- Joins the eye of an electric cylinder to a pair of steel ears, so that the cylinder can swing a few degrees.
- The ears are 8 mm thick with a 26 mm gap, so 42 mm over their outer faces. Their holes are reamed to 10 mm.
- The eye between them is 24 mm wide with a 10 mm bore.
- The cylinder pushes or pulls with up to 3 kN, across the pin. No steady force along it.
- It is pushed in from one side by hand, secured without turning tools, and removed to change a cylinder.
- Dusty and at times damp.
- Three per machine, 600 a year.

Bending decides the material. Each ear takes 1,500 N, and from the middle of an ear to the middle of the eye's half is 4 + 1 + 6 = 11 mm. That gives 16.5 N m, or 171 MPa in a 9.94 mm shank. Mild steel S235 would leave a factor of only 1.4, so the pin is C45. Shear is low, 19 MPa.

The shank is 0.06 mm under the 10 mm holes and slides in by hand. A 16 × 4 mm head stops it on one side, and an E-clip in an 8 mm groove on the other. The groove starts 1.5 mm outside the ears, 43.5 mm from the head, so it is clear of the loaded length. The ears are welded on and painted: two plates 0.3 mm over size, 0.1 mm of paint on each outer face and 0.5 mm on the gap make 43.3 mm, which leaves the clip 0.2 mm. With a groove only 0.3 mm outside the ears, such a pair would cover its first 1 mm and the clip would not go in. Between ears of 42 mm the pin can shift by 1.5 mm, and both still bear on the full shank. A chamfered tip finds the far hole.

It is turned in one piece from bar, tumbled and zinc plated.

The part in CadQuery (millimetres):

```python
"""Short pin."""

import cadquery as cq

LEAD = 0.5  # lead-in chamfer
PLAY = 0.06  # a running fit's clearance, off the shaft
CLIPS = {4: (9, 0.7), 8: (16, 1), 12: (23, 1.3)}  # DIN 6799 by groove: outside, thickness
CLEVIS_D = 10
CLEVIS_HEAD = 16
CLEVIS_GAP = 26
CLEVIS_T = 8
SHORT_GRIP = CLEVIS_GAP + 2 * CLEVIS_T
EAR_SPREAD = 1.2  # with the 0.3 before every groove, room for ears that plate, weld and paint make up to 1.3 wider


def clip_end(d, groove, z):
    """The end of a pin from z on: the groove for its E-clip, a land and a lead-in."""
    w = CLIPS[groove][1] + 0.05
    return [(d / 2, z), (groove / 2, z), (groove / 2, z + w), (d / 2, z + w), (d / 2, z + 4 - LEAD), (d / 2 - LEAD, z + 4)]


def headed_pin(d, grip, head_d, head_h, groove):
    """A pin along Z from under its head."""
    r = (d - PLAY) / 2
    corners = [
        (0, -head_h),
        (head_d / 2 - LEAD, -head_h),
        (head_d / 2, LEAD - head_h),
        (head_d / 2, 0),
        (r, 0),
        *clip_end(2 * r, groove, grip + 0.3),
        (0, grip + 4.3),
    ]
    return cq.Workplane("XZ").polyline(corners).close().revolve(360, (0, 0), (0, 1))


result = headed_pin(CLEVIS_D, SHORT_GRIP + EAR_SPREAD, CLEVIS_HEAD, 4, 8)
```
